- Floor and chin of a small robot's fixed head; it ties the head to the neck and backs up the sensor that forms the eyes.
- Datum: middle of the underside; x left, y back, z up, mm.
- Neck below: Ø17, two 2 mm screws at x ±6, lead plug way 6.4 x 13.2.
- Head's outer skin, shared with the shell above: 52 wide; in side view R22.5 about z 20, running below into R32 arcs; edges R1.8. The seam is a smile, z 7.5 in the middle, 11.5 at the sides.
- Shell: 1 mm wall, two screws from behind at x ±14, z 5.5, seat y 14.
- Sensor board 45 x 20, rear face y −12, centre z 22.5. Chips behind it to x ±16.4; solder tails to x ±19.3 above z 20.
- Speaker inside the left ear, from x 19.6 outward, axis z 23.
- Thumb on one eye (x ±13, z 22.5): 50 N backwards.
- Up to 50 °C; 40 a year.

The 50 N on an eye decides this piece. The board itself can't take it, so two rails stand behind its bare ends with 0.15 mm of play. A plain post would bend at its foot, and a print is weakest across its layers. Each rail therefore grows out of a 2 mm thick gusset that runs from the chin back to the shell's screw boss, some 29 mm long at the floor. I estimate 6 MPa across the layers, to be tested.

The gussets lie between x 16.8 and 18.8: outside the chips, and 0.8 mm short of the speaker. A notch above z 20 frees the solder tails.

It is printed in ABS on its floor; the chin leans out gently enough to need no supports. Floor and chin are 2 mm thick. Ribs 2.4 mm high run past the neck and stiffen the floor beside its screws. Small lips at both sides centre the shell.

CAD program (FreeCAD, mm):

```python
"""Head base."""

import math
import FreeCAD as App
import Part
from FreeCAD import Vector

PLAY = 0.2  # between printed pieces
PILOT, CLEAR, PILOT_DEPTH = 1.6, 2.3, 7  # for 2 mm tapping screws
BOSS_D = 5
LEAD_IN = 0.4
HORN_PLAY = 0.15
WALL = 1  # of the shell
RIB = 1.2
NECK_D = 17
NECK_SCREW_X = 6
NECK_WAY = (6.4, 13.2, 1)  # passes a four-way JST XH plug
MODULE_T = 1.6  # thickness of the sensor board, the ranger
HEAD_W, HEAD_R, HEAD_MID, JAW_R, HEAD_EDGE = 52, 22.5, 20, 32, 1.8
HEAD_FLOOR = 2
HEAD_WALL, HEAD_FLOOR_REAR = WALL, 16.4  # the shell's wall, and the floor's blunt rear edge
SMILE_LOW, SMILE_HIGH = 7.5, 11.8
RANGER_Y = -13.6
RAIL_X, RAIL_D, RAIL_TOP = 21.5, 2.6, 30  # rails behind the board's bare ends: outer side, depth and height
GUSSET_X, GUSSET_TOP, GUSSET_TOE = (16.8, 18.8), 3.5, 11.5  # their gussets, 0.8 inside the speaker: sides, depth at the top, and height under the board
TAIL_ROOM = (19.3, 1.4, 20)  # for a can's solder tail: its outer side, depth and floor
HEAD_SCREW_X, HEAD_SCREW_Z, HEAD_SCREW_Y = 14, 5.5, 14
FLOOR_RIB_X, FLOOR_RIB_H = 8.6, 2.4
X = Vector(1, 0, 0)
Y = Vector(0, 1, 0)
Z = Vector(0, 0, 1)


def both(size, middle=0):
    return middle - size / 2, middle + size / 2


def block(xs, ys, zs):
    """A box between three pairs of limits."""
    return Part.makeBox(*(abs(b - a) for a, b in (xs, ys, zs)), Vector(min(xs), min(ys), min(zs)))


def rod(start, way, d, length):
    """A cylinder from start along way."""
    return Part.makeCylinder(d / 2, length, Vector(*start), way)


def polygon(points):
    return Part.Face(Part.makePolygon(points + points[:1]))


def extrude_both(face, way):
    return face.translated(way * -1).extrude(way * 2)


def neck_way(z, depth):
    width, length, r = NECK_WAY
    way = block(both(width), both(length), (z - depth, z))
    corners = [e for e in way.Edges if abs(e.Vertexes[0].Z - e.Vertexes[-1].Z) > depth / 2]
    return way.makeFillet(r, corners)


def head_profile(inset):
    """The head from the side: a half circle above, two flatter arcs below, run on past the underside."""
    r, low = HEAD_R - inset, -HEAD_FLOOR
    jaw_r, jaw_y = JAW_R - inset, HEAD_R - JAW_R
    chin = jaw_y + math.sqrt(jaw_r ** 2 - (HEAD_MID - low) ** 2)
    half_way = math.asin((HEAD_MID - low) / jaw_r) / 2
    y, z = jaw_y + jaw_r * math.cos(half_way), HEAD_MID - jaw_r * math.sin(half_way)
    front, rear = Vector(0, -r, HEAD_MID), Vector(0, r, HEAD_MID)
    chin_front, chin_rear = Vector(0, -chin, low), Vector(0, chin, low)
    curves = [
        Part.Arc(rear, Vector(0, 0, HEAD_MID + r), front),
        Part.Arc(front, Vector(0, -y, z), chin_front),
        Part.LineSegment(chin_front, chin_rear),
        Part.Arc(chin_rear, Vector(0, y, z), rear),
    ]
    return Part.Face(Part.Wire([c.toShape() for c in curves]))


def head_skin():
    skin = extrude_both(head_profile(0), X * (HEAD_W / 2))
    return skin.makeFillet(HEAD_EDGE, [e for e in skin.Edges if isinstance(e.Curve, Part.Circle)])


def chin_room():
    """What belongs to the head base: the floor, and the front wall up to the smile."""
    half = HEAD_W / 2 + 1
    left, right = Vector(-half, 0, SMILE_HIGH), Vector(half, 0, SMILE_HIGH)
    sides = Part.makePolygon([left, Vector(-half, 0, 0), Vector(half, 0, 0), right])
    smile = Part.Arc(right, Vector(0, 0, SMILE_LOW), left).toShape()
    room = Part.Face(Part.Wire(sides.Edges + [smile])).extrude(Y * -JAW_R)
    room = room.cut(extrude_both(head_profile(HEAD_FLOOR), X * HEAD_W))
    return room.fuse(block(both(2 * half), both(2 * JAW_R), (0, HEAD_FLOOR))).removeSplitter()


behind, boss_top = RANGER_Y + MODULE_T + HORN_PLAY, HEAD_SCREW_Z + BOSS_D / 2
(inner, outer), toe = GUSSET_X, behind + HEAD_FLOOR - GUSSET_TOE

base = head_skin().common(chin_room()).removeSplitter().Solids[0]
curved = [e for e in base.Edges if isinstance(e.Curve, Part.BSplineCurve)]
base = base.makeChamfer(LEAD_IN, sorted(curved, key=lambda e: e.CenterOfMass.y)[:3])  # the smile's front edge
base = base.makeChamfer(0.5, [e for e in base.Edges if abs(e.CenterOfMass.z) < 0.01])
base = base.cut(block(both(HEAD_W), (HEAD_FLOOR_REAR, HEAD_R), (0, HEAD_FLOOR)))
base = base.cut(neck_way(HEAD_FLOOR, HEAD_FLOOR))

added, holes = [], []
for s in (1, -1):
    # a rail behind the ranger, on a gusset that runs from the chin to the screw's boss and takes a push on the eye
    plan = [(inner, toe), (outer, toe), (RAIL_X, behind), (RAIL_X, behind + RAIL_D), (outer, behind + RAIL_D + RAIL_X - outer), (outer, HEAD_SCREW_Y), (inner, HEAD_SCREW_Y)]
    rail = polygon([Vector(s * x, y, 0) for x, y in plan]).extrude(Z * RAIL_TOP)
    side = [(toe, HEAD_FLOOR), (HEAD_SCREW_Y, HEAD_FLOOR), (HEAD_SCREW_Y, boss_top), (behind + GUSSET_TOP, RAIL_TOP),
            (behind + 1, RAIL_TOP), (behind, RAIL_TOP - 2), (behind, GUSSET_TOE)]
    rail = rail.common(extrude_both(polygon([Vector(0, y, z) for y, z in side]), X * HEAD_W))
    rail = rail.common(extrude_both(head_profile(HEAD_WALL), X * HEAD_W))
    rail = rail.cut(block((s * inner, s * TAIL_ROOM[0]), (behind, behind + TAIL_ROOM[1]), (TAIL_ROOM[2], RAIL_TOP)))
    added += rail.Solids
    # lips that centre the shell, the bosses of its screws, and ribs from these past the neck
    lip = HEAD_W / 2 - HEAD_WALL - PLAY
    section = [(lip, HEAD_FLOOR), (lip, HEAD_FLOOR + 1.5), (lip - LEAD_IN, HEAD_FLOOR + 2), (lip - HEAD_WALL, HEAD_FLOOR + 2), (lip - HEAD_WALL, HEAD_FLOOR)]
    added.append(extrude_both(polygon([Vector(s * x, 0, z) for x, z in section]), Y * (NECK_D / 2)))
    added.append(block(both(BOSS_D + 1, s * HEAD_SCREW_X), (HEAD_SCREW_Y - PILOT_DEPTH - RIB, HEAD_SCREW_Y), (HEAD_FLOOR, boss_top)))
    added.append(block((s * FLOOR_RIB_X, s * (HEAD_SCREW_X - BOSS_D / 2)), both(2 * HEAD_SCREW_Y), (HEAD_FLOOR, HEAD_FLOOR + FLOOR_RIB_H)))
    holes.append(rod((s * HEAD_SCREW_X, HEAD_SCREW_Y, HEAD_SCREW_Z), Y * -1, PILOT, PILOT_DEPTH))
    holes.append(rod((s * NECK_SCREW_X, 0, 0), Z, CLEAR, HEAD_FLOOR))

result = base.multiFuse(added).removeSplitter().cut(holes).removeSplitter()
Part.show(result)
```
